This lever gets a clock's organ ready to play, then lets it go. Measure from its pivot, a 7 mm boss.

- **Input:** a 3 mm pin, 26 mm in front and 1 above at rest, rises straight up by 26, then drops. The lever must follow it both ways. A 2 mm wire, fixed to the lever's face, bears under the pin; its top edge is 2.6 below the pivot's level, and it is bent to set the play.
- **Output 1:** a 2 mm pin, 8 from the pivot and 10° behind the vertical at rest, pushes another lever.
- **Output 2:** a stop arm, 2 thick and centred on the pivot's plane, comes up from below with 2 N. With the input raised it must be held 13 below the pivot; at rest it must pass.

Hourly use, 12 a year.

As the input pin rises, its distance from the pivot grows from 26 to 37 mm and the lever turns about 44°. So the input end is a long open fork. Its upper tine runs out to 43 mm, with its lower edge 2.6 above the pivot's level. That leaves 5.2 over the wire for a 3 mm pin. The fork's root is a block that gives the wire 10 mm of seat.

The toe is a sector of 13 mm radius about the pivot. The arm's push then goes through the pivot and doesn't turn the lever; only friction resists when the toe is drawn away. At rest its leading edge stands 17° behind the vertical, 2.8 mm clear of the arm at the tip. Raised, it lies squarely over the arm.

All this is flat, so I cut it from 2 mm mild steel, with a 7.05 hole for the boss in a 12 mm disc.

The part in FreeCAD (millimetres):

```python
"""Warning lever, drawn flat about its pivot, with x to the back and y up.

The rising input pin lifts its fork: the lever's own pin pushes the other lever off the stop arm, which runs 30 degrees to this lever's toe.

The falling input pin draws the toe away, and the arm runs free."""

import math
import FreeCAD as App
import Part
from FreeCAD import Vector

UP = Vector(0, 0, 1)
MIDDLE = Vector(0, 0, 0)


def polar(radius, angle):
    return Vector(radius * math.cos(math.radians(angle)), radius * math.sin(math.radians(angle)), 0)


SOLDER = 0.05
LEVER = 2  # thickness of the sheet
WARN_TOE_R = 13
WARN_TOE_ANGLES = (287, 332)
FORK_REACH, FORK_GAP, FORK_TINE, FORK_LAP = (24, 43), 5.2, 3, 10
LIFTING_PIN_AT, SHORT_PIN = polar(8, 80), (2, 6)
STOP_BOSS_D = 7


def oblong(xs, ys, radius):
    box = Part.makeBox(xs[1] - xs[0], ys[1] - ys[0], LEVER, Vector(xs[0], ys[0], 0))
    corners = [e for e in box.Edges if e.BoundBox.ZLength > LEVER / 2]
    return box.makeFillet(radius, corners)


def bar(a, b, width):
    """A strip with round ends, from a to b."""
    along = (b - a).normalize() * (width / 2)
    side = Vector(-along.y, along.x, 0)
    wire = Part.Wire([
        Part.LineSegment(a - side, b - side).toShape(),
        Part.Arc(b - side, b + along, b + side).toShape(),
        Part.LineSegment(b + side, a + side).toShape(),
        Part.Arc(a + side, a - along, a - side).toShape(),
    ])
    return Part.Face(wire).extrude(UP * LEVER)


near, far = FORK_REACH
root, edge = FORK_GAP / 2 - near, FORK_GAP / 2 + FORK_TINE

toe = Part.makeCylinder(WARN_TOE_R, LEVER, MIDDLE, UP, WARN_TOE_ANGLES[1] - WARN_TOE_ANGLES[0])
toe.rotate(MIDDLE, UP, WARN_TOE_ANGLES[0])

hub = Part.makeCylinder(12 / 2, LEVER)
hub.rotate(MIDDLE, UP, 180)  # seam under the fork's bar

lever = hub.multiFuse([
    toe,
    bar(Vector(root + FORK_LAP, 0, 0), MIDDLE, 6),
    bar(MIDDLE, LIFTING_PIN_AT, 6),
    oblong((root, root + FORK_LAP), (-edge, edge), 1),
    oblong((-far, root + FORK_LAP), (edge - FORK_TINE, edge), 1),
]).removeSplitter()

for d, point in ((STOP_BOSS_D + SOLDER, MIDDLE), (SHORT_PIN[0], LIFTING_PIN_AT)):
    lever = lever.cut(Part.makeCylinder(d / 2, LEVER, point))

result = lever.removeSplitter()
Part.show(result)
```
